Under a robot's shoulder, four supply lines have to be carried from the front of the turning link round to the arm's outer side, and the tray that does it turns with the link. Taking the turning axis as origin and the tray's top as z = 0, it hangs under a spacer 15 mm thick, 40 mm wide along x and 50 mm long along y, by two M8 screws at (420, −2) and (420, 22), and carries a cable clamp (M5 at (304, −110) and (392, −110)) and a hose fitting with a 90 × 60 foot (M5 at (453, −281) and (449, −193)) that brings 100 N of weight and pull. A fixed stop post sweeps past out to radius 305, a floor cover lies at z = −27, and the arm, at its forward stop, comes down to the height of the tray's top along a line from (458, −70) to (482, −153), which the plate must stay behind; 40 a year.

Everything here lies in one plane, and there are only 27 mm down to the floor cover, so a flat plate does the job. I cut it by laser from 8 mm S235, which leaves 19 mm below it. The M5 threads are tapped straight into the plate, so no nuts hang underneath. Drilling and tapping are done in a jig.

The inner edge stays about 312 mm from the axis and clears the post by some 7 mm. The front edge stands about 21 mm beyond the hanging screws. From (437, −64) to (466, −166) it is cut back to some 18 mm behind the arm's line, and the plate widens again farther round, under the hose fitting.

The pull of 100 N acts about 235 mm from the nearer screw, and the plate's own 30 N about 140 mm from it: 23,500 + 4,200 = 27,700 N mm. The spacer holds only 40 mm of the plate's width, so I count no more than the 31 mm left there beside the hole: 27,700/(31×8²/6) = 84 MPa, a little over a third of the 235 MPa at which S235 yields.

CAD program (OpenSCAD, mm):

```openscad
// Cable tray.

$fn = 96;
eps = 0.01;

M8_CLEARANCE = 9;
M5_THREAD = 5;

TRAY_T = 8;
TRAY = [[330, 36, 10], [297, -98, 20], [297, -192, 20], [345, -296, 20], [462, -296, 10], [506, -212, 10], [466, -166, 20], [437, -64, 20], [443, 36, 8]];  // its front edge is cut back for the arm at its forward stop
// where it hangs from the turret, and where the hose pack starts: [x, y], angle
TRAY_FOOT = [[420, 10], 90];
TRAY_END = [[451, -237], 62];
TRAY_BOLTS = [[-12, 0], [12, 0]];
CLEAT_AT = [[348, -110], 0];
CLEAT_BOLTS = [[-44, 0], [44, 0]];
HOSE_END_BOLTS = [[-38, -22], [38, 22]];

function unit(v) = v / norm(v);
function xy(c) = [c[0], c[1]];

// The points of an arc of radius r in corner p, between the directions a and b of its sides.
function corner_arc(p, a, b, r) =
    let (
        half = acos(a * b) / 2,
        centre = p + unit(a + b) * r / sin(half),
        start = p + a * r / tan(half) - centre,
        from = atan2(start[1], start[0]),
        turn = sign(cross(b, a)) * (180 - 2 * half),
        steps = ceil($fn * abs(turn) / 360)
    )
    [for (i = [0 : steps]) centre + r * [cos(from + turn * i / steps), sin(from + turn * i / steps)]];

// A face through corners [x, y, radius].
module outline(corners) {
    n = len(corners);
    polygon([
        for (k = [0 : n - 1])
            let (
                p = xy(corners[k]),
                a = unit(xy(corners[(k + n - 1) % n]) - p),
                b = unit(xy(corners[(k + 1) % n]) - p)
            )
            each corner_arc(p, a, b, corners[k][2])
    ]);
}

// Holes through the plate, at points in a frame [[x, y], angle].
module drilled(at, points, d) {
    translate([at[0][0], at[0][1], -TRAY_T - eps])
        rotate([0, 0, at[1]])
            for (p = points)
                translate(p)
                    cylinder(d = d, h = TRAY_T + 2 * eps);
}

module plate() {
    difference() {
        translate([0, 0, -TRAY_T])
            linear_extrude(height = TRAY_T)
                outline(TRAY);
        drilled(TRAY_FOOT, TRAY_BOLTS, M8_CLEARANCE);
        drilled(CLEAT_AT, CLEAT_BOLTS, M5_THREAD);
        drilled(TRAY_END, HOSE_END_BOLTS, M5_THREAD);
    }
}

plate();
```
